This is the middle shell of a closed 176 mm square motor; it holds the stator core, joins two end brackets and sheds heat. From the front joint face, the steel core lies from 3.5 to 98 mm, its rim 166.22 mm across, and the rear joint is at 102 mm. The brackets bring spigots 3 mm long, 164 mm at the front and 167 mm at the rear. Four M8 tie bolts run through at x = −44.5, y = 79 mm from the axis and at its quarter turns; two 4 mm dowels enter a slot in the core on the +x side, 30.75 and 70.75 mm from the front. A 4 mm earthing pin enters each end by 6 mm at x = 82, y = −35. Torque reaches 23.6 N m, the shell may reach 108 °C, and 2,000 are needed yearly.

Everything except the ends runs straight through, so I extrude the section in 6063-T6, which also conducts heat well, and saw it a little over its final 102 mm. The outline fills the 176 mm square at its flats. The lobes beside the corners carry 9 mm holes for the tie bolts.

The core seat is bored to 166 mm, which leaves 0.22 mm of interference for a shrink fit. Aluminium outgrows steel by 166 × 11.5e-6 = 0.0019 mm per kelvin, so the fit as drawn grips to about 135 °C, above the 108 °C asked. The dowel holes are 3.98 mm, to hold their pins tight.

A 0.8 mm step in front of the seat stops the core. The wall beside the core is 4.2 mm behind a shallow panel in each flat, and 3.2 mm between the core and the bolt holes. The end faces and the 164 and 167 mm registers are turned after shrinking, because the hot fit stretches the shell.

CAD program (build123d, mm):

```python
"""Frame."""

import math
from build123d import *

FLANGE = 176
FLAT_W = 107
CHANNEL_D = 176
LOBE_R = 5
CHANNEL_R = 3
PANEL_W = 72
PANEL_DEPTH = 0.8
PANEL_RAMP = 3
FRAME_X = 59
REAR_X = 161
FRAME_L = REAR_X - FRAME_X
LEAD_IN = 0.5
JIG_POINT = 118
CLEAR = {2.5: 2.9, 3: 3.4, 4: 4.5, 5: 5.5, 8: 9}
TIE = 8
TIE_U = -44.5
TIE_V = 79
TIE_SPOTS = [(TIE_U, TIE_V), (-TIE_V, TIE_U), (-TIE_U, -TIE_V), (TIE_V, -TIE_U)]
BOND_PIN = (4, 12)
BOND_SPOT = (82, -35)
FRONT_SPIGOT_D, REAR_SPIGOT_D, SPIGOT_L = 164, 167, 3
CORE_D = 166
CORE_X = 62.5
SHEET_T = 0.35
CORE_SHEETS = 270
CORE_L = CORE_SHEETS * SHEET_T
CORE_MID_X = CORE_X + CORE_L / 2
DOWEL_D = 4
DOWEL_L = 8
DOWEL_SPAN = 40
DOWEL_FIT = 0.02


def tan(degrees):
    return math.tan(math.radians(degrees))


def half_section(*points):
    """A turned outline from (diameter, z), or (diameter, z, radius) at a rounded corner."""
    with BuildSketch(Plane.XZ) as sketch:
        Polygon(*[(p[0] / 2, p[1]) for p in points], align=None)
        for d, z, radius in (p for p in points if len(p) > 2):
            fillet(sketch.vertices().sort_by_distance((d / 2, z, 0))[0], radius)
    return sketch.sketch


def drilled(d, depth, point=140):
    """A blind hole with its drill's point, from z = 0 downward."""
    with BuildPart() as hole:
        revolve(half_section((0, 0), (d, 0), (d, -depth), (0, -depth - d / 2 / tan(point / 2))), Axis.Z)
    return hole.part


def lobed(channel_d):
    """The body's outline."""
    with BuildSketch() as outline:
        Circle(channel_d / 2)
        Rectangle(FLANGE - LOBE_R, FLANGE - LOBE_R, mode=Mode.INTERSECT)
        Rectangle(FLANGE, FLAT_W)
        Rectangle(FLAT_W, FLANGE)
        corners = outline.vertices().sort_by_distance((0, 0, 0))
        fillet(corners[-8:], LOBE_R)
        fillet(outline.vertices().sort_by_distance((0, 0, 0))[:8], CHANNEL_R)
    return outline.sketch


FRAME_RAW_BORE, RUN_OUT_D = FRONT_SPIGOT_D - 1.5, FRONT_SPIGOT_D + 0.4
DOWEL_X = (CORE_MID_X - DOWEL_SPAN / 2, CORE_MID_X + DOWEL_SPAN / 2)
REAR_REGISTER = [(REAR_SPIGOT_D + 2 * LEAD_IN, FRAME_L), (REAR_SPIGOT_D, FRAME_L - LEAD_IN), (REAR_SPIGOT_D, FRAME_L - SPIGOT_L),
                 (CORE_D, FRAME_L - SPIGOT_L - LEAD_IN)]
CORE_SHOULDER = [(CORE_D, CORE_X - FRAME_X), (RUN_OUT_D, CORE_X - FRAME_X), (RUN_OUT_D, SPIGOT_L - LEAD_IN)]
FRONT_REGISTER = [(FRONT_SPIGOT_D + 2 * LEAD_IN, 0), (FRONT_SPIGOT_D, LEAD_IN), (FRONT_SPIGOT_D, SPIGOT_L - LEAD_IN)]


def frame_section():
    """The extruded section: a shallow panel in each flat, and a channel for a tie bolt in each lobe."""
    with BuildSketch() as section:
        add(lobed(CHANNEL_D))
        with PolarLocations(FLANGE / 2, 4):
            Polygon((0, PANEL_W / 2), (-PANEL_DEPTH, PANEL_W / 2 - PANEL_RAMP), (-PANEL_DEPTH, PANEL_RAMP - PANEL_W / 2),
                    (0, -PANEL_W / 2), align=None, mode=Mode.SUBTRACT)
        with Locations(*TIE_SPOTS, *[(-u, v) for u, v in TIE_SPOTS]):
            Circle(CLEAR[TIE] / 2, mode=Mode.SUBTRACT)
        Circle(FRAME_RAW_BORE / 2, mode=Mode.SUBTRACT)
    return section.sketch


with BuildPart() as frame:
    extrude(frame_section(), FRAME_L)
    # The core's seat, and at each end a register for a bracket, whose tool runs out short of the core
    revolve(half_section((0, FRAME_L), *REAR_REGISTER, *CORE_SHOULDER, *FRONT_REGISTER[::-1], (0, 0)), Axis.Z, mode=Mode.SUBTRACT)
    # Reamed holes for the dowels
    with Locations(*[Location((FLANGE / 2, 0, x - FRAME_X), (0, 90, 0)) for x in DOWEL_X]):
        Hole((DOWEL_D - DOWEL_FIT) / 2, DOWEL_L)
    # Holes for the bonding pins
    with Locations(Location((*BOND_SPOT, 0), (180, 0, 0)), Location((*BOND_SPOT, FRAME_L))):
        add(drilled(BOND_PIN[0], BOND_PIN[1] / 2, JIG_POINT), mode=Mode.SUBTRACT)

result = frame.part
```
